This is the face of a 1U rack panel with 24 data ports, and it carries everything behind it. Measure from the face (y = 0), its lower edge (z = 0) and its middle (x = 0).

- Rack: IEC 60297, face 482.6 x 43.65 mm, M6 screws on 465.1 x 31.75 mm. Behind the ears, 450 mm wide at most.
- Three jack shields, 127 x 13 mm, stand flush in the face at x = 0 and ±143.8, z = 18.1.
- A tray rests at z = 1.5. Its 3 mm fixings are at y = 10, x = ±47.25, ±96.55 and ±191.05, and nothing may stand out below.
- A cover, 436 mm wide with its top at z = 41.65, slides in from behind to y = 2.5. Its front edge must be hidden and held down.
- The tray carries 50 N, 88 mm behind the face, and pulls rearward with 65 N at each of x = ±208.5, z = 35.55.
- Hands touch it; it must not rust.
- 20,000 a year.

The face has to pass a hanging load to four screws although three windows weaken it. I use 1.5 mm DC01 steel, three times as stiff as aluminium of the same thickness. At 20,000 a year a progressive die pays, and powder coat keeps off rust.

Two flanges, 440 mm wide and 17 mm deep, turn rearward and stiffen the face. The lower one carries the tray. The upper one lies 0.5 mm above the cover and hides its front edge.

The plain sheet has nothing to take the tray's two pulls of 65 N, so two M3 x 8 studs are welded to its back at x = ±208.5, z = 35.55. This is done before it is coated, and caps keep the powder off their threads. The studs are bought parts and not in this program.

The windows are 127.8 x 13.8 mm, which leaves 0.4 mm round each shield, and 16 mm webs stay between them. Reliefs at the flanges' ends are 2.5 mm deep, just past the bend's 2.3 mm, so the ears stay flat.

The six rivet holes are countersunk from below, so the heads end flush. Edges are broken by 0.2 mm for the hands.

CAD program (FreeCAD, mm):

```python
"""Front panel."""

import math

import FreeCAD as App
import Part
from FreeCAD import Vector

WIDTH = 482.6
HEIGHT = 43.65
RACK_PITCH, RACK_SLOT, EAR_R = (465.1, 31.75), (10, 7), 3
FRONT_T, FRONT_R = 1.5, 0.8
FLANGE_W, FLANGE_D = 440, 17
CORNER_R = 2  # free corners of the flanges
EDGE_BREAK = 0.2  # cut edges: the die's roll on one side, the burr brushed off on the other, both as chamfers
RELIEF_W, RELIEF_D = 1.8, 2.5  # the reliefs reach past the bend
WINDOW, WINDOW_Z = (127.8, 13.8), 18.1
BANK_PITCH, PORT_PITCH = 143.8, 15.75
BANKS = [-BANK_PITCH, 0, BANK_PITCH]
COLUMNS = [(i - 4) * PORT_PITCH for i in range(9)]  # the lines between the ports
RIVETS = [(bank + x, 10) for bank in BANKS for x in (COLUMNS[1], COLUMNS[7])]
RIVET_HOLE = 3.1
RIVET_HEAD = 6.1
RIVET_CONE = 120

mid = FRONT_T / 2


def is_flange_cut(edge):
    """The edges along both sides of the bent sheet, without the bend lines and those that cross its thickness."""
    return all(abs(edge.Length - length) > 0.001 for length in (FRONT_T, FLANGE_W))


def is_front_cut(edge):
    """The edges of the ears, slots and windows on both sides of the front, without the long bend lines."""
    c = edge.CenterOfMass
    return (
        abs(abs(c.y - mid) - mid) < 0.001
        and edge.Length < FLANGE_W / 2
        and abs(abs(c.x) - FLANGE_W / 2) > 2 * RELIEF_W  # no finger enters the reliefs
    )


def rounded_block(height, radius):
    """A block as wide and deep as the flanges, with its two long front edges rounded."""
    block = Part.makeBox(FLANGE_W, FLANGE_D, height, Vector(-FLANGE_W / 2, 0, 0))
    edges = [
        e for e in block.Edges
        if abs(e.Length - FLANGE_W) < 0.001 and e.CenterOfMass.y < 0.001
    ]
    return block.makeFillet(radius, edges)


def slot(x, z, length, width, angle=0):
    """A slot through the front, centred on x and z."""
    r = width / 2
    h = length / 2 - r
    a, b = Vector(-h, 0, -r), Vector(h, 0, -r)
    c, d = Vector(h, 0, r), Vector(-h, 0, r)
    outline = Part.Wire([
        Part.LineSegment(a, b).toShape(),
        Part.Arc(b, Vector(h + r, 0, 0), c).toShape(),
        Part.LineSegment(c, d).toShape(),
        Part.Arc(d, Vector(-h - r, 0, 0), a).toShape(),
    ])
    solid = Part.Face(outline).extrude(Vector(0, FRONT_T, 0))
    solid.Placement = App.Placement(Vector(x, 0, z), App.Rotation(Vector(0, 1, 0), angle))
    return solid


inside = rounded_block(HEIGHT - 2 * FRONT_T, FRONT_R)
inside.translate(Vector(0, FRONT_T, FRONT_T))
panel = rounded_block(HEIGHT, FRONT_R + FRONT_T).cut(inside)
corners = [
    e for e in panel.Edges
    if abs(e.Length - FRONT_T) < 0.001 and abs(e.CenterOfMass.y - FLANGE_D) < 0.001
]
panel = panel.makeFillet(CORNER_R, corners)
panel = panel.makeChamfer(EDGE_BREAK, [e for e in panel.Edges if is_flange_cut(e)])

# rack ears
ears = Part.makeBox(WIDTH, FRONT_T, HEIGHT, Vector(-WIDTH / 2, 0, 0))
ears = ears.makeFillet(EAR_R, [e for e in ears.Edges if abs(e.Length - FRONT_T) < 0.001])
bend = FRONT_T + FRONT_R
strips = [
    Part.makeBox(FLANGE_W, FRONT_T, 2 * bend, Vector(-FLANGE_W / 2, 0, z - bend))
    for z in (0, HEIGHT)
]
reliefs = [
    slot(side * (FLANGE_W + RELIEF_W) / 2, z, 2 * RELIEF_D, RELIEF_W, 90)
    for side in (-1, 1)
    for z in (0, HEIGHT)
]
rack_slots = [
    slot(i * RACK_PITCH[0] / 2, HEIGHT / 2 + j * RACK_PITCH[1] / 2, *RACK_SLOT)
    for i in (-1, 1)
    for j in (-1, 1)
]
ears = ears.cut(strips).cut(reliefs).cut(rack_slots)

windows = [
    Part.makeBox(
        WINDOW[0], FRONT_T, WINDOW[1],
        Vector(x - WINDOW[0] / 2, 0, WINDOW_Z - WINDOW[1] / 2),
    )
    for x in BANKS
]
panel = panel.fuse(ears).removeSplitter().cut(windows).removeSplitter()
panel = panel.makeChamfer(EDGE_BREAK, [e for e in panel.Edges if is_front_cut(e)])

# rivet holes, sunk from below
sink = (RIVET_HEAD - RIVET_HOLE) / 2 / math.tan(math.radians(RIVET_CONE / 2))
holes = []
for x, y in RIVETS:
    holes.append(Part.makeCylinder(RIVET_HOLE / 2, FRONT_T, Vector(x, y, 0)))
    holes.append(Part.makeCone(RIVET_HEAD / 2, RIVET_HOLE / 2, sink, Vector(x, y, 0)))
panel = panel.cut(holes)

# two bought M3 x 8 studs are welded to the back at x = ±208.5, z = 35.55, before the coat
result = panel
Part.show(result)
```
